Tools for a hire robot bolt to this piece, which turns with the last joint and must match ISO 9409-1-40-4-M6: four M6 threads on a 40 mm circle, a 50 mm pilot, a 25 mm recess and a 6 mm dowel on the same circle. From the gear's output face, 34 mm across with four M3 threads on 17 mm, the tool's face has to lie 13 mm forward. A slip ring 48 mm across ends 2 mm behind the output face and turns with it; its 3 mm cable must reach the tool.

A fixed collar with a 57 mm opening surrounds the joint up to 1 mm behind that face. A 2 kg load tilts the flange by up to 10 N m in a hard stop, and tools are changed often. 200 are needed a year.

The tool has to run true to the gear, so pilot, recess and gear seat are turned from 6061-T6 bar, and the holes are drilled after.

The body is 55 mm across, which leaves 1 mm inside the collar. It reaches 2 mm back over the gear's 34 mm output, centres on it and meets the slip ring. In front stands the 50 mm pilot, 2 mm high. The recess is 4 mm deep, and the M3 heads lie below its floor, clear of any tool.

The M6 threads are 9 mm deep, one and a half diameters, because aluminium wears with frequent changes. In a hard stop each screw on the pulled side carries 10 / (2 × 0.028) = 180 N, which is little.

The cable passes through a 7 mm hole, 17.5 mm off the axis and opposite the dowel. A small radial M3 screw locks the dowel, so it doesn't leave with a tool.

CAD program (OpenSCAD, mm):

```openscad
// Tool flange. z runs along the last joint's axis toward the tool, and the gear's output face lies at z = 93.

$fn = 96;
eps = 0.01;

play = 0.04;            // off the shaft at a pilot
lead_in = 0.5;

// ISO 9409-1-40-4-M6
flange_d = 55;
start = 91;
end = 104;
pilot = 50;
pilot_h = 2;
recess = 25;
sunk = 4;
pcd = 40;
dowel = 6;
way = 17.5;
way_d = 7;

reducer_out = 34;

flange_screw_pcd = 17;
flange_screw_clearance = 3.4;
flange_screw_counterbore = 6.2;
flange_screw_seat = start + 7;

adaptor_screw_d = 6;
adaptor_tap_drill = 5;
adaptor_thread = 9;
adaptor_drill_past = 2;

dowel_depth = 7;
lock_screw_d = 3;
lock_screw_through = 7;

face = end + pilot_h;


module circle_of(pcd, count, first = 0) {
    for (k = [0 : count - 1])
        rotate([0, 0, first + 360 * k / count])
            translate([pcd / 2, 0, 0])
                children();
}

module bore(d, z0, z1) {
    translate([0, 0, z0])
        cylinder(d = d, h = z1 - z0);
}

// Half section of the flange, with its lead-in chamfers
module half_section() {
    inner = reducer_out / 2;
    outer = flange_d / 2;
    pilot_r = (pilot - play) / 2;
    recess_r = recess / 2;
    polygon([
        [inner, start + lead_in],
        [inner + lead_in, start],
        [outer - lead_in, start],
        [outer, start + lead_in],
        [outer, end],
        [pilot_r, end],
        [pilot_r, face - lead_in],
        [pilot_r - lead_in, face],
        [recess_r + lead_in, face],
        [recess_r, face - lead_in],
        [recess_r, face - sunk],
        [0, face - sunk],
        [0, start + 2],
        [inner, start + 2]
    ]);
}


difference() {
    rotate_extrude() half_section();

    // Clearance holes and counterbores for the flange screws
    circle_of(flange_screw_pcd, 4, 45) {
        bore(flange_screw_clearance, start + 2 - eps, flange_screw_seat + eps);
        bore(flange_screw_counterbore, flange_screw_seat, flange_screw_seat + sunk + 1);
    }

    // Tapped holes for the adaptor screws, with the tap drill going on
    circle_of(pcd, 4, 45) {
        bore(adaptor_screw_d, face - adaptor_thread, face + eps);
        bore(adaptor_tap_drill, face - adaptor_thread - adaptor_drill_past, face - adaptor_thread + eps);
    }

    // Tool dowel
    translate([-pcd / 2, 0, 0])
        bore(dowel, face - dowel_depth, face + eps);

    // Dowel lock screw, tapped through the rim into the dowel's hole
    translate([-flange_d / 2, 0, end - 3])
        rotate([0, 90, 0])
            bore(lock_screw_d, -eps, lock_screw_through);

    translate([way, 0, 0])
        bore(way_d, start - eps, face + eps);
}
```
